We need the skin of a service lid for an outdoor robot. Coordinates: x from the middle, y aft of the front axle, z above ground.

It closes over a plastic cowl whose roof is level at z 742 from y 740 aft, and falls forward to z 622 at y 318. The hatch in it reaches from y 336 to 1056 and is up to 450 mm wide. A hollow rubber seal, 9 mm wide, runs round the hatch. It works at 4 mm height and pushes back with 40 N a metre.

Inside, a metal hinge frame offers two level bonding strips, 170 x 56 mm, with tops at z 754, centred at y 490 and 900. A lock with a head 23.8 mm across stands up through the skin at y 490. A lock arch rises to z 737 at y 502 to 542, and an instrument to z 657 from y 354. A fixed cap begins at y 1078.

It lives in sun, rain and frost. 30 a year.

Two surfaces decide the shape. Round the rim the skin must run parallel to the cowl, 4 mm above it, or the seal leaks. In the middle it must rise well over the sloping roof, to clear the arch and the instrument and to meet the strips. So the lid is a raised, faceted body that flows into a rim copied from the cowl, with its top at z 757.

That is one vacuum-formed piece of 3 mm ASA, which stands sunlight. The facets and the recesses in front and at the sides fold the skin, which makes it stiffer than a smooth dome of that thickness. Creases are rounded so that the sheet can follow.

The trimmed outline is 700 mm wide and 768 mm long. It passes the hatch by 30 mm in front and 18 mm at the tail, and leaves 4 mm to the cap. Bonding to the strips needs no screw holes. The only hole is 24 mm, for the lock.

The model, in build123d:

```python
"""Lid."""

from functools import cache
from itertools import combinations
from math import atan2
from build123d import *

CUT = Mode.SUBTRACT
WALL, EDGE_R, BLEND_R = 3, 10, 8
ROOF_Z = 742
DECK_APEX = (0, 550, 7000)
COWL_EDGE = [(190, 277, 588), (280, 326, 544), (338, 402, 504), (371, 722, 478), (226, 1080, 580), (103, 1152, 606)]
COWL_TOP = [(165, 318, 612), (235, 740, ROOF_Z - EDGE_R), (252, 352, 574), (340, 540, 556), (366, 726, 556), (318, 790, 660), (262, 860, 716), (195, 960, ROOF_Z - EDGE_R), (80, 1128, ROOF_Z - EDGE_R)]
LID_BODY = [(150, 328, 590), (246, 362, 550), (328, 550, 540), (305, 660, 560), (135, 378, 728), (216, 398, 716), (282, 585, 708), (250, 745, 720), (120, 420, 738), (190, 440, 738), (225, 610, 738), (205, 800, 738)]
LID_PANEL = [(95, 455, 743), (150, 520, 743), (150, 860, 743), (70, 960, 743), (115, 425, 725), (180, 510, 725), (180, 870, 725), (85, 990, 725)]
LID_FRONT_RECESS = [(76, 334, 600), (72, 350, 760), (150, 280, 594), (156, 280, 760)]
LID_SIDE_RECESS = [(252, 386, 596), (316, 560, 590), (244, 390, 760), (308, 570, 760), (270, 326, 590), (380, 610, 584), (266, 316, 760), (380, 634, 760)]
LID_R = 14
LID_END = 1074
LID_GAP = 4
LID_UNDER, LID_STRIPS, LOCK_WAY = LID_PANEL[0][2] + LID_R - WALL, (490, 900), 24  # the lid is bonded to two strips, the front one with the lock
LID_PLAN = [(176, 306), (260, 346), (346, 525), (350, 580), (290, 722), (210, 905), (80, LID_END)]


def both(points):
    """The closed outline of which points is the left half."""
    return [*points, *((-x, y) for x, y in reversed(points))]


def outline(points, radius=0):
    """A face through points, with its corners rounded."""
    turn = sum(a[0] * b[1] - b[0] * a[1] for a, b in zip(points, [*points[1:], points[0]]))
    with BuildSketch() as face:
        Polygon(*(points if turn > 0 else points[::-1]), align=None)
        if radius:
            fillet(face.vertices(), radius)
    return face.sketch


def prism(points, low, high, radius=0, plane=Plane.XY):
    with BuildPart() as solid:
        with BuildSketch(plane.offset(low)):
            add(outline(points, radius))
        extrude(amount=high - low)
    return solid.part


def faceted(corners, radius, mirrored=True):
    """The faceted body spanned by corners, grown by radius so that every edge is a blend of that size."""
    points = [Vector(p) for p in corners] + [Vector(-x, y, z) for x, y, z in corners if mirrored and x]
    facets = {}
    for a, b, c in combinations(points, 3):
        normal = (b - a).cross(c - a)
        if normal.length > 1e-6:
            normal = normal.normalized()
            heights = [normal.dot(p - a) for p in points]
            if max(heights) < 1e-6 or min(heights) > -1e-6:
                facets[tuple(i for i, h in enumerate(heights) if abs(h) < 1e-6)] = normal if max(heights) < 1e-6 else -normal
    faces = []
    for members, normal in facets.items():
        plane = Plane(sum((points[i] for i in members), Vector()) / len(members), z_dir=normal)
        rim = sorted((points[i] for i in members), key=lambda p: atan2(plane.to_local_coords(p).Y, plane.to_local_coords(p).X))
        faces.append(Face(Wire.make_polygon(rim)))
    return Solid(Shell(faces)).offset_3d(None, radius, kind=Kind.ARC)


def skirt(edge, z, apex=DECK_APEX):
    """The corners of an edge carried on to height z, with 3 degrees of draft and more."""
    top = Vector(apex)
    return [tuple(top + (Vector(p) - top) * ((z - top.Z) / (p[2] - top.Z))) for p in edge]


@cache
def cowl_form(inset=0):
    return faceted(COWL_EDGE + COWL_TOP + skirt(COWL_EDGE, 430), EDGE_R - inset)


def blended(grown, inset):
    """Shrinks a body that was drawn BLEND_R too large, which leaves a fillet in each of its creases."""
    half = grown.solid().offset_3d(None, -BLEND_R - inset, kind=Kind.ARC) & prism([(0, -500), (500, -500), (500, 1500), (0, 1500)], -100, 900)
    return half + half.mirror(Plane.YZ)


@cache
def lid_form(inset=0):
    recess = faceted(LID_SIDE_RECESS, EDGE_R - BLEND_R, mirrored=False)
    with BuildPart() as form:
        add(faceted(LID_BODY, LID_R + BLEND_R))
        add(faceted(LID_PANEL, LID_R + BLEND_R))
        add([recess, recess.mirror(Plane.YZ), faceted(LID_FRONT_RECESS, EDGE_R - BLEND_R).moved(Pos(0, -10, 0))], mode=CUT)
        add(cowl_form(-BLEND_R - WALL - LID_GAP))
    return blended(form.part, inset)


with BuildPart() as lid:
    add(lid_form())
    add(lid_form(WALL), mode=CUT)
    add(prism(both(LID_PLAN), 500, 800, 25), mode=Mode.INTERSECT)
    with Locations((0, LID_STRIPS[0], LID_UNDER)):  # the lock's head stands through it, in a bead of silicone
        Cylinder(LOCK_WAY / 2, 20, mode=CUT)

result = lid.part
```
